A soft rubber suction cup hangs by its neck on a barbed metal stem. Something must keep that neck from spreading and slipping off while the cup carries 60 N. We need 5,000 a year.

Heights are measured upward from the lower face of the groove round the neck:

- Groove: 17 mm across its floor, from 0 to 2.5 mm, with floor corners rounded 0.7 mm.
- Above it, a rubber bead 20.4 mm across, up to 5 mm. The bead can be folded inward at assembly.
- Below it, a rubber shoulder 23.5 mm across.
- The neck's hole is 10.5 mm. A 13.5 mm barb is pushed through it with this part already in place.
- The part must not stand out beyond the bead or cut the rubber.
- It works in a kitchen at up to 75 °C and is washed daily.

To stop the neck spreading, the part must be a closed hoop that stays stiff when warm and wet. Acetal does this and takes up little water. Injection moulding suits 5,000 small plain rings a year.

The 17 mm bore leaves 1.75 mm a side for rubber as the 13.5 mm barb passes. Its edges are rounded 0.7 mm to match the groove and to spare the bead when it is folded through. The height of 2.5 mm fills the groove.

An outside diameter of 19.6 mm keeps the ring 0.4 mm a side inside the bead and gives a 1.3 mm wall. Each 1 MPa of rubber pressure on the bore puts 17 × 2.5 / 2 = 21 N into a section of 3 mm², or 7 MPa, which is low for acetal. The outer edges are rounded 0.25 mm.

The model, in build123d:

```python
"""Neck ring. Origin: the middle of its underside."""

from build123d import *

RING_D, RING_H, RING_EDGE_R = 19.6, 2.5, 0.25
RING_BORE, RING_BORE_R = 17, 0.7  # lets the folded bead through, and the barb through the neck


def corners(sketch, *points):
    """The sketch's corners at these (radius, z)."""
    return [sketch.vertices().sort_by_distance((r, z, 0))[0] for r, z in points]


bore = [(RING_BORE / 2, RING_H), (RING_BORE / 2, 0)]
rim = [(RING_D / 2, 0), (RING_D / 2, RING_H)]
with BuildPart() as ring:
    with BuildSketch(Plane.XZ) as section:
        Polygon(*bore, *rim, align=None)
        fillet(corners(section, *bore), RING_BORE_R)
        fillet(corners(section, *rim), RING_EDGE_R)
    revolve(axis=Axis.Z)

result = ring.part
```
